Top and rear wall of a power supply's steel case, which slides rear end first into an earthed bay 40.5 mm high. Datum: the case's outer lower left front corner; x across, y rearward, z up, in mm.

- Case walls: inner faces x 0.8 and 85.2, tops z 38.3 and 39.5 (38.7 at y 27.6-32.2). Each has an L-shaped slot, open above at y 123-139, running forward to y 116.5 at z 31.7-35.3.
- M3 threads: front, from above, x 31.7, y 5.5; rear, x 6.7 and 79.3, z 19.8, in faces at y 194.2.
- A fan fills x 42.3-82.3 back to y 28.8, up to z 40, its corners rounded to 4 mm; the bay's mouth must not catch on it.
- A contact spring needs two slots 15 x 1.7, at x 25, y 33.8 and 42.8.
- Labels 0.1 thick, in an area 73 x 135 centred at x 42.5, y 120.5, must not rub.
- Rear air opening: at least 700 mm², above z 9.
- Good electrical contact with both walls. 50,000 a year.

Galvanised steel, 0.8 mm, from a progressive die: one piece gives the top, two skirts inside the walls, and the rear grille. It is punched from the outside, so the burr ends up inside the case.

A pressed bridge on each skirt drops into the wall's slot and slides 7 mm forward under it. The cover's front is held up about 1 mm on the way, or the lug at the fan's right rear corner would meet the right wall's top; at the end the lug comes down into the dip at y 27.6-32.2. Three M3 screws with 120 degree countersunk heads for thin sheet then lock the cover, so no screw head stands proud in the bay.

The skirts have 0.1 mm of play. Five dimples on each, 0.14 mm high, take it up and press on the walls for contact.

The sheet is cut away round the fan. Behind it, the edge rises at 12 degrees to z 40.1, so the bay's mouth rides over the fan's top. The label area is pressed 0.2 mm down, which keeps 0.1 mm film below the surface.

The grille has 43 holes of 5 mm square, about 1,070 mm². A small notch interrupts its upper left edge.

The part in CadQuery (millimetres):

```python
"""Cover."""

import math

import cadquery as cq

WIDTH = 86
HEIGHT = 39.5
T = BEND_R = 0.8  # sheet, and the inside radius of its bends
BEND = BEND_R + T  # outside radius of a bend
RELIEF = 0.4  # how far a neighbouring edge stands back from a bend
PLAY = 0.1  # between a wall and the flange inside it
UNDER = HEIGHT - T  # the cover's underside
FAN_X = 62.3
FAN = 40
FAN_DEPTH = 28
FAN_LEFT, FAN_RIGHT, FAN_REAR = FAN_X - FAN / 2, FAN_X + FAN / 2, T + FAN_DEPTH
COVER_SCREW, SINK_D, SINK_HOLE, SINK_CONE = (31.7, 5.5), 5.4, 3.4, 120
LUG_Y = 27.6
LUG_END = 32
LEFT_LUG = 3
SKIRT_Z, GRILLE_Y, GRILLE_Z = 30, 195, 9
NOTCH_X, NOTCH_Y, NOTCH_Z = (10, 19.5), 189.5, 33.5
HOOK_Y = 120
HOOK_Z = 33.5
HOOK_L = 6
HOOK_W = 3
VENT, VENT_PITCH, VENT_Z = 5, 6.6, 13.2
REAR_SCREWS = [(WIDTH / 2 + s * 5.5 * VENT_PITCH, VENT_Z + VENT_PITCH) for s in (-1, 1)]
CONTACTS, CONTACT_D, CONTACT_H = [(y, HOOK_Z) for y in (45, 70, 95, 150, 175)], 1.6, PLAY + 0.04  # dimples of the skirts that press on the walls
RAMP_L, RAMP_ANGLE = 3, 12  # the cover's edge rises to the fan's top, so that the bay's mouth rides over it
FIELD_AT, FIELD, FIELD_DEPTH = (42.5, 120.5), (73, 135), 0.2  # the shallow seat of the labels
SPRING_X, SLOT_Y, SLOT = 25, (33.8, 42.8), (15, 1.7)
SKIRT_X, SKIRT_Y, REAR = (T + PLAY + BEND, WIDTH - T - PLAY - BEND), (LEFT_LUG + 1, LUG_END + 1), GRILLE_Y - BEND
GRILLE_X, SKIRT_END = (SKIRT_X[0] + RELIEF, SKIRT_X[1] - RELIEF), REAR - 1
RAMP_X, RAMP_Y = (FAN_LEFT + 2.5, FAN_RIGHT - 2.5), FAN_REAR + T
TOP = [(T, 0, 0.5), (FAN_LEFT - T, 0, 1.5), (FAN_LEFT - T, LUG_Y, 0.4), (FAN_LEFT + 0.7, LUG_Y, 0.4), (FAN_LEFT + 0.7, RAMP_Y, 1), (FAN_RIGHT - 0.7, RAMP_Y, 1),
       (FAN_RIGHT - 0.7, LUG_Y, 0.4), (WIDTH, LUG_Y, 0.5), (WIDTH, LUG_END, 0.5), (GRILLE_X[1], LUG_END), (GRILLE_X[1], SKIRT_Y[1]), (SKIRT_X[1], SKIRT_Y[1]), (SKIRT_X[1], SKIRT_END),
       (GRILLE_X[1], SKIRT_END), (GRILLE_X[1], REAR), (NOTCH_X[1], REAR), (NOTCH_X[1], NOTCH_Y, 0.5), (NOTCH_X[0], NOTCH_Y, 0.5), (NOTCH_X[0], REAR), (GRILLE_X[0], REAR),
       (GRILLE_X[0], SKIRT_END), (SKIRT_X[0], SKIRT_END), (SKIRT_X[0], SKIRT_Y[0]), (GRILLE_X[0], SKIRT_Y[0]), (GRILLE_X[0], LEFT_LUG), (T, LEFT_LUG, 0.5)]
SKIRTS = [[(y, HEIGHT - BEND), (y, SKIRT_Z, 1), (SKIRT_END, SKIRT_Z, 1), (SKIRT_END, HEIGHT - BEND)] for y in SKIRT_Y]
GRILLE = [(GRILLE_X[0], HEIGHT - BEND), (GRILLE_X[0], GRILLE_Z, 1), (GRILLE_X[1], GRILLE_Z, 1), (GRILLE_X[1], HEIGHT - BEND),
          (NOTCH_X[1], HEIGHT - BEND), (NOTCH_X[1], NOTCH_Z, 0.5), (NOTCH_X[0], NOTCH_Z, 0.5), (NOTCH_X[0], HEIGHT - BEND)]
VENTS = [at for i in range(12) for k in range(4) if (k < 3 or i > 2) and (at := (WIDTH / 2 + (i - 5.5) * VENT_PITCH, VENT_Z + k * VENT_PITCH)) not in REAR_SCREWS]


def outline(corners):
    """A face from its corners."""
    face = cq.Sketch().polygon([c[:2] for c in corners + corners[:1]])
    for u, v, *r in corners:
        if r:
            face = face.vertices(cq.selectors.NearestToPointSelector((u, v, 0))).fillet(r[0]).reset()
    return face


def plate(plane, corners, thickness=T):
    """A flat face of a sheet piece."""
    return plane.placeSketch(outline(corners)).extrude(thickness)


def fold(start, along, one, other):
    """A quarter bend whose axis runs from start; one and other point from the axis to the two faces that it joins."""
    axis = one.cross(other)
    mid = math.sqrt(0.5)
    return (
        cq.Workplane(cq.Plane(start, one, axis))
        .moveTo(BEND_R, 0)
        .lineTo(BEND, 0)
        .threePointArc((BEND * mid, BEND * mid), (0, BEND))
        .lineTo(0, BEND_R)
        .threePointArc((BEND_R * mid, BEND_R * mid), (BEND_R, 0))
        .close()
        .extrude(along.dot(axis))
    )


X, Y, Z = cq.Vector(1, 0, 0), cq.Vector(0, 1, 0), cq.Vector(0, 0, 1)


def make_cover():
    cover = plate(cq.Workplane("XY", origin=(0, 0, UNDER)), TOP)

    # the ramp behind the fan
    root = (sum(RAMP_X) / 2, RAMP_Y + RAMP_L, UNDER + T / 2)
    ramp = cq.Workplane("XY").box(RAMP_X[1] - RAMP_X[0], RAMP_L, T).translate((0, -RAMP_L / 2, 0))
    cover = cover.cut(ramp.translate(root))
    cover = cover.union(ramp.rotate((0, 0, 0), (1, 0, 0), -RAMP_ANGLE).translate(root))

    # skirts, each with its dimples and a bridge that slides under the wall's hook
    for x, y, skirt, way in zip(SKIRT_X, SKIRT_Y, SKIRTS, (-1, 1)):
        cover = cover.union(fold((x, y, HEIGHT - BEND), Y * (SKIRT_END - y), Z, X * way))
        cover = cover.union(plate(cq.Workplane("YZ", origin=(x + way * BEND_R, 0, 0)), skirt, way * T))
        rise = T + PLAY
        pressed = (
            cq.Workplane("XY", origin=(x + way * BEND, HOOK_Y, HOOK_Z))
            .polyline([(0, -HOOK_L / 2), (0, HOOK_L / 2), (way * rise, HOOK_L / 2 - rise), (way * rise, rise - HOOK_L / 2)])
            .close()
            .extrude(HOOK_W / 2, both=True)
        )
        for at in CONTACTS:
            dimple = cq.Solid.makeCone(CONTACT_D / 2 + CONTACT_H, CONTACT_D / 2, CONTACT_H, cq.Vector(x + way * BEND, *at), X * way)
            pressed = pressed.union(cq.Workplane(obj=dimple))
        cover = cover.union(pressed).cut(pressed.translate((-way * T, 0, 0)))

    # rear grille
    for x0, x1 in ((GRILLE_X[0], NOTCH_X[0]), (NOTCH_X[1], GRILLE_X[1])):
        cover = cover.union(fold((x0, REAR, HEIGHT - BEND), X * (x1 - x0), Z, Y))
    cover = cover.union(plate(cq.Workplane("XZ", origin=(0, GRILLE_Y, 0)), GRILLE))
    vents = (
        cq.Workplane("XZ", origin=(0, GRILLE_Y, 0))
        .pushPoints(VENTS)
        .rect(VENT, VENT)
        .extrude(T)
        .edges("|Y")
        .fillet(0.5)
    )
    cover = cover.cut(vents)

    # seat of the labels
    field = cq.Sketch().rect(FIELD[0] + 2 * FIELD_DEPTH, FIELD[1] + 2 * FIELD_DEPTH).vertices().fillet(2 + FIELD_DEPTH).reset()
    seat = (
        cq.Workplane(cq.Plane((*FIELD_AT, 0), (1, 0, 0), (0, 0, -1)))
        .placeSketch(field)
        .extrude(FIELD_DEPTH, taper=45)
    )
    cover = cover.union(seat.translate((0, 0, UNDER))).cut(seat.translate((0, 0, HEIGHT)))

    # slots for the grounding spring, countersinks
    slots = (
        cq.Workplane("XY", origin=(0, 0, UNDER))
        .pushPoints([(SPRING_X, y) for y in SLOT_Y])
        .rect(*SLOT)
        .extrude(T)
        .edges("|Z")
        .fillet(0.4)
    )
    return (
        cover.cut(slots)
        .copyWorkplane(cq.Workplane("XY", origin=(0, 0, HEIGHT)))
        .pushPoints([COVER_SCREW])
        .cskHole(SINK_HOLE, SINK_D, SINK_CONE, T)
        .copyWorkplane(cq.Workplane("ZX", origin=(0, GRILLE_Y, 0)))
        .pushPoints([(z, x) for x, z in REAR_SCREWS])
        .cskHole(SINK_HOLE, SINK_D, SINK_CONE, T)
    )


result = make_cover()
```
